This toothed wheel leads a rubber track round the front of a small tracked robot. It sits on a hub seat of Ø55, 12 mm wide, between a Ø66 flange and a circlip. The track's cords lie 5 mm outside its running face and have a pitch of 55.1 mm; the band is 10 thick with 6 mm grousers, and has one hole a pitch, 26 long and 16 wide. The hull's rim lies 100 mm above the axle, and the track should clear it by 8. Behind the wheel are two M10 socket screws, 44 to 54 mm from the axle as the track is tensioned, which a straight 8 mm key must reach. The track pulls with up to 2 kN in wet soil; make 200 a year.

The tooth count settles the size. Nine pitches of 55.1 put the cords at a radius of 79 and the running face at 74. With band and grousers that makes 90, which clears the hull's rim by 10. Ten teeth would leave about 1.

The key sweeps from about 40 to 59 mm from the axle, so the windows run from 36 to 63, between six spokes 10 wide. Eight teeth, with the same 11 mm rim, would end the windows at 54 and block the key.

The teeth are 12 high and taper to 8 at the tip. They pass through the band, with 2 mm of play at each side of the hole. One spoke that takes the whole 2 kN sees 2,000 / (10 × 12) = 17 MPa, so 12 mm 6061-T6 plate is ample.

The bore is 55.3, which leaves a gap for adhesive on the hub. Rolled 12 mm plate can run some tenths thick, and the circlip has only 0.15 to spare in its groove. So plate that measures over 12.0 is milled down to between 11.9 and 12.0 first. Thinner plate can stay as it is, since the adhesive holds the wheel against the flange. The blank is then laser-cut, tumbled and anodised.

CAD program (CadQuery, mm):

```python
"""Idler wheel."""

import cadquery as cq

SPROCKET_R = 74
SPROCKET_TEETH = 9
PLATE12 = 12
IDLER_SEAT = 55

TOOTH_H, TOOTH_ROOT, TOOTH_TIP, SPOKES = 12, 20, 8, 6

tooth = (
    cq.Workplane("XY")
    .polyline([(-2, -TOOTH_ROOT / 2), (TOOTH_H, -TOOTH_TIP / 2), (TOOTH_H, TOOTH_TIP / 2), (-2, TOOTH_ROOT / 2)])
    .close()
    .extrude(PLATE12)
    .val()
)
teeth = (
    cq.Workplane("XY")
    .polarArray(SPROCKET_R, 0, 360, SPROCKET_TEETH)
    .eachpoint(lambda loc: tooth.moved(loc))
)

spokes = (
    cq.Workplane("XY")
    .polarArray(45, 0, 360, SPOKES)
    .rect(50, 10)
    .extrude(PLATE12)
)
windows = (
    cq.Workplane("XY")
    .circle(SPROCKET_R - 11)
    .circle(36)
    .extrude(PLATE12)
    .cut(spokes)
    .edges("|Z")
    .fillet(5)
)

sprocket = (
    cq.Workplane("XY")
    .circle(SPROCKET_R)
    .circle(IDLER_SEAT / 2 + 0.15)
    .extrude(PLATE12)
    .union(teeth)
    .cut(windows)
)

result = sprocket
```
